- Cross member of a small tracked robot. It ties two upright side plates together and carries the battery and a soil probe's holder. 100 a year.
- Datum: centre of the tray's top face; x across, y rearward, z up.
- Side plates: inner faces at x = ±70. M3 screws come through them from outside at y = ±26, z = -10.5. They must go in with one tool, from outside.
- Wheel axle washers, 9 mm across, sit on both inner faces at y = -2, z = -22.8.
- Battery holder, 77 x 61 mm, on top: M3 screws at (±43.5, 6).
- Probe holder: M3 screws at (-48, -24) and (-44.5, 30). Cable clip: (50, 30).
- Load: about 0.25 kg, plus a 13 N rearward tug when the probe is drawn.
- Dry soil and dust, rough handling.

The tray has to hold two plates square and give a flat floor, so I fold one sheet into a shallow channel: 2 mm aluminium 5052-H32, laser-cut, bent twice and anodised. At 100 a year it needs no special tool.

It is 140 mm over the flanges and 76 mm long, which leaves 8 mm from the outermost floor holes to the edge. The flanges turn down, out of the battery's way, and are 17 mm deep. Their lower edge stands 1.3 mm above the axle washers.

The side screws can't have loose nuts, so each flange has two 4.2 mm holes for M3 clinch nuts. They lie 6.5 mm from the end of the bend and 6.5 mm from the lower edge, so the 6.3 mm nut bodies sit on flat metal. The five floor holes are 3.4 mm, for through screws with nuts below, where a spanner reaches.

The model, in build123d:

```python
"""Battery tray. The cross member: a shallow channel, its top face on z = 0."""

from build123d import *

SHEET, BEND_R = 2, 2
BEND_OUT = BEND_R + SHEET
M3_CLEAR = 3.4
CLINCH = {3: (4.2, 6.3, 1.5), 4: (5.4, 7.9, 2)}  # self-clinching nuts: shank and hole, body, height
SIDE_X = 72
INSIDE_X = SIDE_X - SHEET
TRAY_Y, TRAY_LENGTH, TRAY_TOP, TRAY_FLANGE = 62, 76, 52, 17
TRAY_SCREWS_Y, TRAY_SCREW_Z = (TRAY_Y - 26, TRAY_Y + 26), 41.5
HOLDER_Y = 68
HOLDER_SCREWS = 87
PROBE_AT = (-58, 88)
CLIP_SCREWS = [(10, -50), (13.5, 4)]
LEAD_CLAMP_AT = (50, 92)


def rounded_polygon(corners):
    """A sketch through (x, y, radius) corners."""
    with BuildSketch() as sketch:
        Polygon(*[c[:2] for c in corners], align=None)
        for x, y, r in corners:
            if r:
                fillet(sketch.vertices().sort_by_distance((x, y, 0))[0], r)
    return sketch.sketch


def bend_section(angle):
    """The section of a bend that leaves the origin along +x and curls toward +y."""
    with BuildSketch() as sketch:
        with BuildLine():
            outer = CenterArc((0, BEND_OUT), BEND_OUT, -90, angle)
            inner = CenterArc((0, BEND_OUT), BEND_R, -90, angle)
            Line(outer @ 0, inner @ 0)
            Line(outer @ 1, inner @ 1)
        make_face()
    return sketch.sketch


TRAY_HALF = INSIDE_X - BEND_OUT
HOLDER_BOLTS = [(s * HOLDER_SCREWS / 2, HOLDER_Y) for s in (-1, 1)]
CLIP_BOLTS = [*((PROBE_AT[0] + x, PROBE_AT[1] + y) for x, y in CLIP_SCREWS), LEAD_CLAMP_AT]


def tray_floor():
    with BuildSketch() as sketch:
        Rectangle(2 * TRAY_HALF, TRAY_LENGTH)
        with Locations(*((x, y - TRAY_Y) for x, y in HOLDER_BOLTS + CLIP_BOLTS)):
            Circle(M3_CLEAR / 2, mode=Mode.SUBTRACT)
    return sketch.sketch


def tray_flange():
    """One flange of the battery tray: x along the robot from the tray's middle, y from the end of the bend."""
    half, depth = TRAY_LENGTH / 2, TRAY_FLANGE - BEND_OUT
    outline = rounded_polygon([(-half, 0, 0), (half, 0, 0), (half, depth, 3), (-half, depth, 3)])
    with BuildSketch() as sketch:
        add(outline)
        with Locations(*((y - TRAY_Y, TRAY_TOP - BEND_OUT - TRAY_SCREW_Z) for y in TRAY_SCREWS_Y)):
            Circle(CLINCH[3][0] / 2, mode=Mode.SUBTRACT)
    return sketch.sketch


floor, flange, bend = tray_floor(), tray_flange(), bend_section(90)
with BuildPart() as tray:
    extrude(Plane((TRAY_HALF, -TRAY_LENGTH / 2, 0), (1, 0, 0), (0, 1, 0)) * bend, TRAY_LENGTH, dir=(0, 1, 0))
    extrude(Plane((INSIDE_X, 0, -BEND_OUT), (0, 1, 0), (-1, 0, 0)) * flange, SHEET, dir=(-1, 0, 0))
    mirror(about=Plane.YZ)
    extrude(floor, SHEET, dir=(0, 0, -1))

result = tray.part
```
